A drone's wing panel plugs on with two carbon tubes, and crews do this in the field, often with cold hands. The thinner tube has to find its hole after the thicker one has already entered.

That thinner tube is 7.9 mm outside with a 6 mm bore, and its end is chamfered down to 7.3. It slides 130 mm into a tube with an 8 mm bore, which is open for well over 150 mm. Design the end piece that guides it in. It must never touch the bore once the tube is home, and it must not come loose inside the wing. It carries no flight load, only the nudge of a hand.

Temperatures are -20 to +40 °C. Two go on each aircraft, so 80 a year.

What is wanted is a blunt point on the end of a tube, loaded only by hand. A small PA12 print does that, and nylon will not scratch the carbon bore.

The nose is 12 mm long, 1 mm of it straight and then an 11 mm cone, and narrows to 3.65 mm at its tip, so the tube can start more than 2 mm off centre in the 8 mm bore. At its base it is 7.3 mm, the same as the tube's chamfered end. Bonded on centre, it leaves no step to catch on, and stays 0.35 mm clear of the bore all round while the tube does the fitting.

A spigot 8 mm long goes into the tube. At 5.6 mm it leaves 0.2 mm all round in the 6 mm bore for epoxy, and its end is bevelled to enter easily. That gap also lets the nose sit 0.2 mm off centre. With the tube's own 0.05 mm of play, only 0.1 mm would then be left to the bore, and 0.2 mm of the tube's end would stand out as a step. So centre the nose before the epoxy sets, until a fingernail finds no step anywhere round the joint. The piece is left unpainted, so the bond is on bare nylon.

The model, in CadQuery:

```python
"""Rear joiner nose."""

import cadquery as cq

GLUE = 0.4  # bond line, on a diameter
SPARS = [(0, 0, 20, 16, 12), (-80, -3.6, 10, 8, 6)]  # y, z, the centre tube, its bore that takes the panel's tube, that tube's bore
SLIDE = 0.1
JOINER_CONE, JOINER_SPIGOT, JOINER_CHAMFER = 12, 8, 0.3


def turned(*profile):
    """A solid about z through points (radius, z)."""
    return cq.Workplane("XZ").polyline(profile).close().revolve(360, (0, 0), (0, 1))


spar = SPARS[1]

d, spigot = spar[3] - SLIDE - 2 * JOINER_CHAMFER, spar[4] - GLUE

result = turned(
    (0, -JOINER_CONE),
    (d / 4, -JOINER_CONE),
    (d / 2, -1),
    (d / 2, 0),
    (spigot / 2, 0),
    (spigot / 2, JOINER_SPIGOT - 0.5),
    (spigot / 2 - 0.5, JOINER_SPIGOT),
    (0, JOINER_SPIGOT),
)
```
